The shaft carries the drive of a toy robot out of its gearbox to a crank at each hip. Distances are along the shaft from the gearbox's middle, left positive.

- Cranks: two identical pieces pressed on a 3 mm D-shaft, from 9.05 to 17.05 mm on each side. Their bores are 2.95 mm, with the flat 0.975 mm from the axis, and are round for the first 0.3 mm from the gearbox. Each crank pin stands square to its own flat. On the shaft they must end up half a turn apart, with no way of fitting them wrong.
- A driving hub with the same bore sits from -9.05 to -4.4 mm and runs in the right bearing, from -8.8 to -7.6 mm. Its bore is round for the first 0.3 mm.
- A loose gear, bore 3.1 mm, lies from -4.4 to -1.4 mm. It turns and slides on the shaft when the drive is overloaded.
- A coil spring, 3.8 mm inside and 5 mm outside, presses the gear toward the hub with up to 12 N. It needs a seat at +5 mm.
- Left bearing: 3.1 mm bore, from 6.45 to 8.8 mm.
- Load with a leg held in mid-swing: 50 N across one crank pin, at 15 mm.
- 100,000 a year.

A 3 mm steel shaft, 34 mm long, ends just inside both cranks. The spring needs a fixed seat, and upsetting a collar from the wire costs less than a ring and groove at this volume. The collar is 5.6 mm across, from 5 to 6.2 mm, so it covers the spring and leaves 0.25 mm of end play to the bearing.

Both ends have a flat 1 mm from the axis, and both flats face the same way. The same crank turned round for the other side then points its pin the opposite way, so the half turn can't be missed.

The flats start 0.3 mm inside the hub and the left crank, where each bore's ledge stops on them. Between them the shaft stays round, for the gear that slips and for the bearing.

The right flat runs on through the bearing, and there the load bends the shaft with 50 x 6.8 = 340 N mm. The D-section's modulus is 2 mm³, which gives 170 MPa. Hardened boron steel has ample reserve, and the hard surface resists wear under the gear.

The part in FreeCAD (millimetres):

```python
"""Output shaft. It is round where the output gear slips and where it runs in the case."""

import FreeCAD as App
import Part
from FreeCAD import Vector

RIB = 1.2
END_PLAY = 0.25
LEAD_IN = 0.3
OUTPUT_LEVELS = (-4.4, -1.4)
COLLAR = (5.6, 5, 6.2)  # headed on the output shaft: diameter and both faces
ROD_D = 3
SHAFT_FLAT = 1  # from the axis: a D-shaft of 3 x 2.5, with both flats facing the same way
PIN_CHAMFER = 0.3
CASE_ROOM = 7.6
CASE_HALF = CASE_ROOM + RIB
ECCENTRIC_X = CASE_HALF + END_PLAY
OUTPUT_SHAFT = 34


def pin(d, length, collar):
    """A headed pin with chamfered ends, centred along Z. The collar is (diameter, from, to)."""
    rod = Part.makeCylinder(d / 2, length, Vector(0, 0, -length / 2))
    ends = [e for e in rod.Edges if isinstance(e.Curve, Part.Circle)]
    rod = rod.makeChamfer(PIN_CHAMFER, ends)
    band, z0, z1 = collar
    head = Part.makeCylinder(band / 2, z1 - z0, Vector(0, 0, z0))
    return rod.fuse(head).removeSplitter()


SHAFT_FLATS = [(-OUTPUT_SHAFT, OUTPUT_LEVELS[0] - LEAD_IN), (ECCENTRIC_X + LEAD_IN, OUTPUT_SHAFT)]

shaft = pin(ROD_D, OUTPUT_SHAFT, COLLAR)
for z0, z1 in SHAFT_FLATS:
    shaft = shaft.cut(Part.makeBox(ROD_D - SHAFT_FLAT, 2 * ROD_D, z1 - z0, Vector(SHAFT_FLAT, -ROD_D, z0)))

result = shaft
Part.show(result)
```
